Four of these on each drone's shoulders take a parachute or a loudspeaker; that makes 6,000 a year. Each also holds the plastic upper shell down.

The datum is the outer face of the plastic shoulder, z = 0. Below it, a hole at least 4.25 mm across leads to an aluminium pillar whose top is at z = -10, tapped M3 and 9 mm deep. A rubber sealing washer, 4.2 x 6 x 1 mm, lies on the datum face and should end up 0.8 mm thick.

The accessory's keyhole feet are made for a 6 mm head over a 4 mm neck that lies from z = 2 to z = 4. They leave 7 mm of height over the datum. An opening parachute pulls each stud up with 91 N. None of that, nor the tightening force, may rest on the plastic. The studs live outdoors.

The pull has to reach the pillar, and the plastic may feel only the washer. So the stud has a 4.2 mm shoulder that seats on the pillar at z = -10. The underside of its head then stands at z = 0.8, which sets the washer's squeeze however hard the stud is tightened.

It is a round piece of small diameters, turned from stainless 303, which cuts freely and needs no plating against rain. It is blackened.

The M3 end is 7 mm long, in a hole of 9 mm. Its thread carries a dry nylon patch, so that the rotors don't shake it loose; liquid thread lock could craze the plastic shell. Under the shoulder a relief of 2.3 mm diameter lets the thread run out and the shoulder sit flat. That is the weakest section. The pull gives it 91 N / 4.15 mm² = 22 MPa, but tightening gives it more: 0.3 N m draws with up to 0.3 / (0.2 x 0.003) = 500 N, or 120 MPa, and half of that torque twists it with 63 MPa. Together that is √(142² + 3 x 63²) = 180 MPa, against a yield of about 240 MPa for annealed 303. So the stud is tightened to 0.3 N m and no further, the patch's drag included. The patch is ordered to take 0.15 N m of that at most. The rest still holds the shoulder down with about 0.15 / (0.2 x 0.003) = 250 N, well beyond the 91 N. Such a drag twists the relief more but leaves less to draw it: √(82² + 3 x 94²) = 182 MPa, much the same. The 4 mm neck sees 7 MPa.

The head ends at z = 6 with a 0.5 mm bevel, to lead the foot on. A sawn slot, 0.8 mm wide and 1.2 mm deep, takes a screwdriver.

The part in FreeCAD (millimetres):

```python
"""Mount stud. Its shoulder seats on a deck pillar, and its head holds the upper shell down through a sealing washer; the keyhole foot of a parachute or loudspeaker slides into its neck."""

import FreeCAD as App
import Part
from FreeCAD import Vector

STUD_D = 6
STUD_HIGH = 6
FITTING_TOP_Z = 412
STUD_SHOULDER = 4.2
STUD_SEAL_FITTED = 0.8
FRAME_TOP_Z = 347
TRAY_THICK = 2
PILLAR = 40
GROUND_PLATE_THICK = 1
DECK_PILLAR = 12
TRAY_TOP_Z = FRAME_TOP_Z + TRAY_THICK
GROUND_PLATE_Z = TRAY_TOP_Z + PILLAR
DECK_PILLAR_TOP_Z = GROUND_PLATE_Z + GROUND_PLATE_THICK + DECK_PILLAR

STUD_SEAT, STUD_THREAD, STUD_RELIEF, STUD_SLOT, STUD_SLOT_DEEP = FITTING_TOP_Z - DECK_PILLAR_TOP_Z, 7, (2.3, 1.1), 0.8, 1.2
STUD_SHANK = STUD_SEAT + STUD_THREAD
STUD_NECK, STUD_NECK_ZS = 4, (2, 4)


def stud_profile():
    return [(0, -STUD_SHANK), (1.15, -STUD_SHANK), (1.5, 0.35 - STUD_SHANK),
            (1.5, -STUD_SEAT - STUD_RELIEF[1]), (STUD_RELIEF[0] / 2, -STUD_SEAT - STUD_RELIEF[1]), (STUD_RELIEF[0] / 2, -STUD_SEAT),
            (STUD_SHOULDER / 2, -STUD_SEAT), (STUD_SHOULDER / 2, STUD_SEAL_FITTED), (STUD_D / 2, STUD_SEAL_FITTED),
            (STUD_D / 2, STUD_NECK_ZS[0]), (STUD_NECK / 2, STUD_NECK_ZS[0]), (STUD_NECK / 2, STUD_NECK_ZS[1]), (STUD_D / 2, STUD_NECK_ZS[1]),
            (STUD_D / 2, STUD_HIGH - 0.5), (STUD_D / 2 - 0.5, STUD_HIGH), (0, STUD_HIGH)]


points = [Vector(x, 0, z) for x, z in stud_profile()]
profile = Part.Face(Part.makePolygon(points + points[:1]))
stud = profile.revolve(Vector(0, 0, 0), Vector(0, 0, 1), 360)
slot = Part.makeBox(2 * STUD_D, STUD_SLOT, 2 * STUD_SLOT_DEEP,
                    Vector(-STUD_D, -STUD_SLOT / 2, STUD_HIGH - STUD_SLOT_DEEP))

result = stud.cut(slot)
Part.show(result)
```
